- Closes the battery bay in the belly of a floor robot and carries the pack.
- Datum: centre of the opening on the belly's outer face; x along the opening, z into the robot.
- Opening: 82.5 × 49.5 mm, corner radius 5.25, with a 9.5 mm wide arm toward +y, whose round end reaches y 36.25; ledge at z = 2.6.
- Screw boss at x 0, y 31.5: a recess 7.0 mm across with its roof at z = 4.0, for one 2.2 × 6.5 pan-head screw.
- At the −y edge the belly's inner face lies at z = 2.8, with two pockets 11 mm wide at x = ±22, reaching out to y −28.5 and up to z = 5.
- Load: pack 2 N, and about 10 N from a foam pad squeezed above it.
- Nothing may stand below the belly. A rating label of up to 64 × 32 mm goes on the outside.
- 60,000 a year.

Twelve newtons on a plate that a user opens with one screw suits a flat ABS moulding. It is 82 × 49 × 2.6 mm, which leaves 0.25 mm all round and lies flush with the belly.

Two hooks, each 10 mm wide, hold the far edge. They reach 2.2 mm past the plate and pass 0.1 mm over the belly's inner face, so the hatch tilts in and then swings shut. Because their undersides lie wholly beside the plate, the mould reaches them from below without a side core.

The screw sits in a 9 mm wide tab. It takes about 5.4 N, 7 mm from the tab's root: 38 N·mm on 9 × 2.6 mm, or about 4 MPa. A 6.7 mm boss fills the recess up to its roof, so tightening does not bend the tab. The screw's head sinks into a 2 mm deep counterbore. The label has a seat 0.2 mm deep, which guards its edges from scuffing. The seat measures 65 × 33 mm, which leaves the largest label 0.5 mm at each edge and 0.3 mm at a square corner. A seat of 64 × 32 mm would leave it no play: its edges and corners would lap over the rim and stand below the belly.

CAD program (build123d, mm):

```python
"""Battery hatch. The belly's outer face, z = 0 in the brief, lies at z = 12 here."""

import math
from build123d import *

SIDES = (1, -1)
WALL, DRAFT = 2.8, 0.6  # of the large mouldings
SMALL = 2.2
LARGE = 2.9
CLEAR = {SMALL: 2.5, LARGE: 3.2}
BELLY = 12
HATCH_L = 82
HATCH_W = 49
HATCH_SCREW = (0, 31.5)
HATCH_HOOKS = 22


def polar(r, angle, at=(0, 0)):
    return at[0] + r * math.cos(math.radians(angle)), at[1] + r * math.sin(math.radians(angle))


def heading(a, b):
    return math.degrees(math.atan2(b[1] - a[1], b[0] - a[0]))


FLOOR = BELLY + WALL


def via(x, y):
    """The middle point of an arc in an outline."""
    return x, y, "arc"


def outline(*points):
    """A closed outline through corners (x, y), rounded corners (x, y, radius) and arcs via(x, y)."""
    with BuildSketch() as shape:
        with BuildLine():
            for a, b, c in zip(points, points[1:] + points[:1], points[2:] + points[:2]):
                if "arc" in b:
                    ThreePointArc(a[:2], b[:2], c[:2])
                elif "arc" not in a:
                    Line(a[:2], b[:2])
        make_face()
        for x, y, radius in (p for p in points if len(p) == 3 and "arc" not in p and p[2] > 0):
            fillet(shape.vertices().sort_by_distance((x, y, 0))[0], radius)
    return shape.sketch


def rect(x0, x1, y0, y1, r=0):
    return outline((x0, y0, r), (x1, y0, r), (x1, y1, r), (x0, y1, r))


def oblong(length, width, r=0, at=(0, 0), angle=0):
    return placed(rect(-length / 2, length / 2, -width / 2, width / 2, r), at, angle)


def disc(d, *centres):
    with BuildSketch() as shape:
        with Locations(*(centres or [(0, 0)])):
            Circle(d / 2)
    return shape.sketch


def hull(*circles):
    """The tight outline round circles (centre, radius), listed anticlockwise."""
    normals = [heading(a, b) - math.degrees(math.acos((ra - rb) / math.dist(a, b))) for (a, ra), (b, rb) in zip(circles, circles[1:] + circles[:1])]
    points = []
    for (at, r), a, b in zip(circles, normals[-1:] + normals, normals):
        points += [polar(r, a, at), via(*polar(r, a + (b - a) % 360 / 2, at)), polar(r, b, at)]
    return outline(*points)


def slot(a, b, width):
    return hull((a, width / 2), (b, width / 2))


def placed(sketch, at=(0, 0), angle=0):
    return sketch.moved(Location((*at, 0), angle))


def prism(sketches, z0, z1, slope=DRAFT):
    """Sketches extruded from z0 to z1, narrowing on the way by the draft; a negative one widens them."""
    start, solids = Plane((0, 0, z0), z_dir=(0, 0, z1 - z0)), []
    for face in (f for s in (sketches if isinstance(sketches, list) else [sketches]) for f in s.faces()):
        solid = Solid.extrude(face.translate((0, 0, z0)), (0, 0, z1 - z0))
        sides = [f for f in solid.faces() if abs(f.normal_at().Z) < 0.5]
        solids.append(solid.draft(sides, start, slope) if slope else solid)
    return solids


def pad(sketches, z0, z1, slope=DRAFT):
    add(prism(sketches, z0, z1, slope))


def pocket(sketches, z0, z1, slope=DRAFT):
    add(prism(sketches, z0, z1, slope), mode=Mode.SUBTRACT)


def holes(d, centres, z0, z1):
    cut(pins(d, centres, z0, z1))


def cut(*tools):
    """Several lists of solids, taken away in one feature."""
    add([solid for tool in tools for solid in tool], mode=Mode.SUBTRACT)


def pins(d, centres, z0, z1):
    return prism(disc(d, *centres), z0, z1, 0)


def along_x(sketch, x0, x1):
    """A section in (y, z), extruded along x."""
    return [s.moved(Plane.YZ.location) for s in prism(sketch, x0, x1, 0)]


def hatch_plan(t=0):
    return oblong(HATCH_L + 2 * t, HATCH_W + 2 * t, 5 + t) + slot((0, 15), HATCH_SCREW, 9 + 2 * t)


with BuildPart() as hatch:
    pad(hatch_plan(), FLOOR - 0.2, BELLY, 0)
    pocket(oblong(65, 33, 1), BELLY - 1, BELLY + 0.2, 0)  # seat of the rating label, 0.5 larger all round
    pad(disc(6.7, HATCH_SCREW), FLOOR - 1, FLOOR + 1.2, 0)
    holes(4.7, [HATCH_SCREW], BELLY - 1, BELLY + 2)
    holes(CLEAR[SMALL], [HATCH_SCREW], BELLY, FLOOR + 2)
    edge = -HATCH_W / 2
    hook = outline((edge + 1.6, FLOOR - 1), (edge + 1.5, FLOOR + 0.7), (edge + 0.5, FLOOR + 1.7), (edge - 2.2, FLOOR + 1.7), (edge - 2.2, FLOOR + 0.6), (edge - 1.4, FLOOR + 0.1), (edge, FLOOR + 0.1), (edge, FLOOR - 1))
    add([h for s in SIDES for h in along_x(hook, s * HATCH_HOOKS - 5, s * HATCH_HOOKS + 5)])

result = hatch.part
```
